Design the closed end of a small hydraulic cylinder that lifts the head of an underwater dredger. All lengths run along the cylinder from its base pin's axis. On one side sits the pin's eye, with a flat 17.4 mm wide and 38 mm long at 18 mm. The eye lies between two bosses of 48 mm diameter round the pin, 41.5 mm apart. On the other the barrel starts at 33 mm, with a 40 mm bore and 55 mm outside, and a 2 mm chamfer on its outer edge. The piston must stop against this piece at 36 mm, and a 4 mm oil hole through the barrel wall lies at 41.3 mm. Locked oil can reach 21 MPa on either side of the piston. The cylinder lifts by pulling, with a 25 mm rod. The outside stands in silty water. We need 120 a year.

At 21 MPa the oil pushes on the cap with 21 x 1,257 mm² = 26.4 kN, and all of it goes on into the eye while the rod pushes on its load. At the far end of the stroke the barrel holds the piston, and the weld between barrel and cap takes the force instead. The cap is a solid plug turned from S355 bar, which welds well to both neighbours.

A spigot of 39.8 mm enters the bore by 3 mm. It centres the cap for welding, and its face at 36 mm is the piston's stop. The oil hole starts at 39.3 mm, so the spigot leaves it open.

Outside the barrel there is a 45° bevel, which forms a groove for the weld with the barrel's chamfer. It starts at 45 mm diameter in the face at 33 mm and runs out to 51 mm diameter at 30 mm. With a plain rim of 53 mm diameter instead, that groove would be too shallow. Its root would lie at 51 mm diameter, and oil creeps that far between the two faces, so the weld would have to hold 21 x 2,043 mm² = 42.9 kN. Filled flush, it would have a throat of only 0.9 mm, or about 146 mm², and see 294 MPa, against a yield of 355 MPa. With the bevel the throat is about 3.9 mm, and 21 x 1,590 mm² = 33.4 kN makes about 56 MPa in it. From there a cone runs down to a neck of 28 mm at the eye. That end overhangs the eye's flat by about 5 mm on each side, and the flat overhangs it by 5 mm at each end, so a fillet fits all round. The two faces share about 455 mm², so the push makes only 26,400 / 455 = 58 MPa there. When the cylinder pulls, the weld alone holds the eye, against 21 x 766 mm² = 16.1 kN. It is about 81 mm long, so a throat of 3 mm sees 16,100 / (81 x 3) = 66 MPa.

The eye can shift 1.8 mm along its pin before it meets a boss, but a cone that started right at the eye's flat would touch the boss's edge after 1 mm. So the neck runs from 18 to 21 mm, and the cone starts there. That leaves about 0.7 mm between cone and boss even when the eye stands against it.

The part in build123d (millimetres):

```python
"""Cylinder cap."""

from build123d import *

BORE = 40
WELD_ROOT_D = 45
BEVEL = 3  # at 45 degrees, for the barrel's weld
BARREL_START = 33
CAP_SPIGOT = 3
EYE_FLAT = 18
NECK_L = 3  # keeps the cone clear of the bosses round the pin


def half_section(*corners):
    """The half section of a turned piece: corners (diameter, z), or (diameter, z, chamfer)."""
    points, spots = [], [Vector(c[0] / 2, 0, c[1]) for c in corners]
    for k, (corner, spot) in enumerate(zip(corners, spots)):
        near = (spots[k - 1], spots[(k + 1) % len(spots)])
        points += [spot + (other - spot).normalized() * corner[2] for other in near] if len(corner) > 2 else [spot]
    return Face(Wire.make_polygon(points))


def turned(*corners):
    with BuildPart() as piece:
        revolve(half_section(*corners), Axis.Z)
    return piece.part


result = turned((0, EYE_FLAT), (28, EYE_FLAT), (28, EYE_FLAT + NECK_L), (WELD_ROOT_D + 2 * BEVEL, BARREL_START - BEVEL), (WELD_ROOT_D, BARREL_START), (BORE - 0.2, BARREL_START), (BORE - 0.2, BARREL_START + CAP_SPIGOT, 1), (0, BARREL_START + CAP_SPIGOT))
```
